The lifting head of a concrete-floating robot hangs from a cross pivot on two parallel beams. Design one that serves on both sides.

Distances run forward from the pivot's axis, heights from that axis:

- Pivot sleeve, 32 mm across, goes through the beam at 0.
- A 40 mm square cross tube meets its inner side at 130 mm.
- A side plate that carries the pan lies against its outer side from 190 mm forward.
- A cable bridge is screwed on top at 410 mm, M5.
- The tip of an M4 cover screw pokes in through the side plate at 204 mm, 3 mm up.
- Behind the pivot there are 92 mm to the boom's cross tube; in front, the pan's drive begins at 570 mm.
- Load for each beam: 305 N m of bending at the pivot, from half the lift drive's limit, and 2 kN along the beam from the hardest sideways push on the pan.
- 300 a year, outdoors and wet.

Bending at the pivot decides the section. I take rectangular tube, 50 mm high, 30 wide and 2 thick, in S235. It is sawn to length and the holes are machined, then it is welded into the head and powder coated.

The weakest section is through the sleeve's hole. Counting nothing for the sleeve welded into it, 3,450 mm³ remain with the tube's corners rounded, and 305 N m gives about 88 MPa. The 2 kN adds 12 MPa on what is left of the walls. The sum, 100 MPa, is under half the yield of 235.

The beam is 518 mm long. It ends 28 mm behind the pivot, enough to close round the sleeve, and runs 490 mm forward, so that it overlaps the side plate by 300 mm for a long weld.

The sleeve's hole is 32.3 mm, through both walls. A 7 mm hole on top takes an M5 rivet nut for the bridge. A 6.6 mm hole gives the cover screw's tip room. With holes through both side walls, one pattern fits left and right.

The part in FreeCAD (millimetres):

```python
"""Head beam, drawn along x about its middle.

The pivot's axis is at x = 231, z = 0, and forward is -x. The constants give places on the robot, where forward is -y.
"""

import FreeCAD as App
import Part
from FreeCAD import Vector

CLEAR = {3: 3.4, 4: 4.5, 5: 5.5, 6: 6.6, 8: 9, 12: 13}
RIVET_NUT = 7
WELD_GAP = 0.3
PIVOT_Y = -470
PIVOT_Z = 387
CROSS_WALL = 2
BEAM_W, BEAM_H, BEAM_ENDS = 30, 50, (-960, -442)
SLEEVE_D = 32
HOOD_SCREWS = [(-674, 390), (-1011, 391), (-1011, 149), (-890, 149)]
BRIDGE_Y = -880


def rounded_bar(w, h, r, length):
    """Solid bar along x, about the origin, with its long edges rounded."""
    bar = Part.makeBox(length, w, h, Vector(-length / 2, -w / 2, -h / 2))
    long_edges = [e for e in bar.Edges if e.BoundBox.XLength > length / 2]
    return bar.makeFillet(r, long_edges)


def box_tube(w, h, wall, length):
    """Hollow section along x, about the origin."""
    outside = rounded_bar(w, h, 1.5 * wall, length)
    inside = rounded_bar(w - 2 * wall, h - 2 * wall, 0.5 * wall, length + 10)
    return outside.cut(inside)


def cross_hole(d, x, z):
    """Cutter for a hole along y, through both walls of the beam."""
    return Part.makeCylinder(d / 2, BEAM_W + 10, Vector(x, -BEAM_W / 2 - 5, z), Vector(0, 1, 0))


BEAM_L, BEAM_MID = BEAM_ENDS[1] - BEAM_ENDS[0], sum(BEAM_ENDS) / 2
BEAM_RELIEF = (HOOD_SCREWS[0][0] - BEAM_MID, HOOD_SCREWS[0][1] - PIVOT_Z)

beam = box_tube(BEAM_W, BEAM_H, CROSS_WALL, BEAM_L)
beam = beam.cut(cross_hole(SLEEVE_D + WELD_GAP, PIVOT_Y - BEAM_MID, 0))
beam = beam.cut(cross_hole(CLEAR[6], *BEAM_RELIEF))    # room for a hood screw's tip
beam = beam.cut(Part.makeCylinder(RIVET_NUT / 2, 10, Vector(BRIDGE_Y - BEAM_MID, 0, BEAM_H / 2 - 5)))

result = beam
Part.show(result)
```
